Background: a steel post on a robot's base marks the end of the first axis's travel. When the axis is jogged too far, a cast aluminium lug touches the post. This part lies between them and takes the knock.

Requirements:
- It fits on a round stem of 14.3 mm diameter, free from 5 to 63 mm above the post's seat on the base. Below 5 mm the stem flares into a wider root.
- The stem's centre is 114 mm from the turning axis. A housing of 98 mm radius turns beside it.
- The lug is about 12 mm wide there and passes from 44 to 64 mm up.
- The axis works through ±170°, measured from the side opposite the post. Contact must come within one degree after that.
- Load: the drive's peak of 304 N m, which is 2.7 kN at the post. A crash at full speed brings 5 to 7 kN; the post then bends and is renewed.
- It stays in place without any other piece, and can be changed by hand.
- Oil mist, 5 to 40 °C; 300 a year.

The stopping angle sets the outside diameter. At 170° the stem's centre is about 13.8 mm from the lug's side. A sleeve of 25 mm diameter leaves a little over 1 mm, so they meet some 0.6° later. It also clears the turning housing by more than 3 mm.

Polyurethane of 90 Shore A suits the job: it resists oil, and it is firm, yet soft enough to spare the lug's paint. How far 2.7 kN squeezes the 5.5 mm wall is to be tested. After a crash at full speed the sleeve is renewed with the bent post. The material is sold as tube, so the part is simply cut to length, with no mould.

The bore is 14 mm and the stem 14.3, so the sleeve stretches on and holds by its own grip. It is 58 mm long and covers the whole free stem. Only the upper part is ever struck, but a full-length sleeve rests on the root and can't slide down out of the lug's way. Both ends are alike, so it can't go on wrongly.

The model, in CadQuery:

```python
"""Stop buffer. Its lower end is at z = 0, which is 5 mm above the post's seat on the base."""

import cadquery as cq

STOP_STEM = 14
STOP_ROOT = 5
STOP_HIGH = 63
BUFFER_D = 25
outside = BUFFER_D
bore = STOP_STEM
length = STOP_HIGH - STOP_ROOT

result = (
    cq.Workplane("XY")
    .circle(outside / 2)
    .circle(bore / 2)
    .extrude(length)
)
```
